The end of a robot's shoulder drum is open so that a motor can be fitted, and needs a removable cover that carries on the drum's shape. From the centre of the drum's flat rim: the rim is 143 mm across outside and 104 mm inside, and the drum's side leans inward by 2.9°. Three M3 threads lie on a 116 mm circle, one at the top and the others 120° apart. The motor's round end, 54 mm across, stands 16 mm out of the rim, and its plugs reach 40 mm from the centre and 10 mm out. An earth screw on the rim, midway between two threads at 59 mm radius, stands up 5 mm with its wire. The cover only sees knocks from hands and sleeves, indoors. Yearly need: 400.

This is a light, visible shell with screw bosses, wanted every year in the same shape, so I mould it in ABS with a 2.5 mm wall.

The outside continues the drum's 2.9° lean, which also serves as draft, and turns into a flat end through a 17 mm radius. The cap is 20 mm high. Inside, that leaves 17.5 mm, so the motor's end clears by 1.5 mm. Making it 2 mm flatter would touch the motor.

Each M3 screw sits in a well, 7.6 mm wide at the bottom, whose seat is 6 mm above the rim. The screws can then be short, and their heads disappear below the surface. Bosses of 10.6 mm surround the wells and stand on the rim, so tightening squeezes solid plastic and does not bow the end face. Wells and bosses have 1.5° of draft. The earth screw lies in the free space between two bosses.

CAD program (CadQuery, mm):

```python
"""Shoulder cap. The centre of the drum's rim is at (-75, 90, 335); the cap stands out toward +y, and z is up."""

import math
import cadquery as cq

J2_X, J2_Z = -75, 335  # the drum's axis, which runs along y
DRAFT = 1.5
COVER_WALL = 2.5
CLEAR = {3: 3.4, 4: 4.5, 5: 5.5, 6: 6.6, 8: 9, 10: 12}

COVER_SEAT = 6
COVER_WELL = 7.6
COVER_BOSS = 10.6

DRUM_R = 76
DRUM_END_R = 70.5
CAP_Y = 90
CAP_END = 110

lean = math.tan(math.radians(DRAFT))


def revolved(profile):
    """A profile of (radius, height) turned about z."""
    return cq.Workplane("XZ").polyline(profile).close().revolve(360, (0, 0), (0, 1))


def at_screws(tool):
    """The tool at each of the cap's screws, with its z toward +y."""
    rim = cq.Workplane(cq.Plane((J2_X, CAP_Y, J2_Z), (1, 0, 0), (0, 1, 0)))
    return rim.polarArray(116 / 2, -90, 360, 3).eachpoint(lambda loc: tool.val().moved(loc), True)


def drum(start, wall=0):
    """The drum from y = start up to the cap's rounded end."""
    end = CAP_END - wall
    start_r = DRUM_R - wall - (DRUM_R - DRUM_END_R) * start / end
    return (
        cq.Workplane("XY", origin=(J2_X, 0, J2_Z))
        .polyline([(0, start), (start_r, start), (DRUM_END_R - wall, end), (0, end)])
        .close()
        .revolve(360, (0, 0), (0, 1))
        .faces(">Y")
        .edges()
        .fillet(17 - wall)
    )


# The screws' wells and holes in a cover; they widen outward.
well = revolved([
    (0, -1),
    (CLEAR[3] / 2, -1),
    (CLEAR[3] / 2 + 0.1, COVER_SEAT),
    (COVER_WELL / 2, COVER_SEAT),
    (COVER_WELL / 2 + 20 * lean, COVER_SEAT + 20),
    (0, COVER_SEAT + 20),
])
boss = revolved([(0, -2), (COVER_BOSS / 2, -2), (COVER_BOSS / 2 + 28 * lean, 26), (0, 26)])

# The cap's outside, and the room in it.
outside = drum(CAP_Y).cut(at_screws(well))
room = drum(CAP_Y - 1, COVER_WALL).cut(at_screws(boss))

result = outside.cut(room)
```
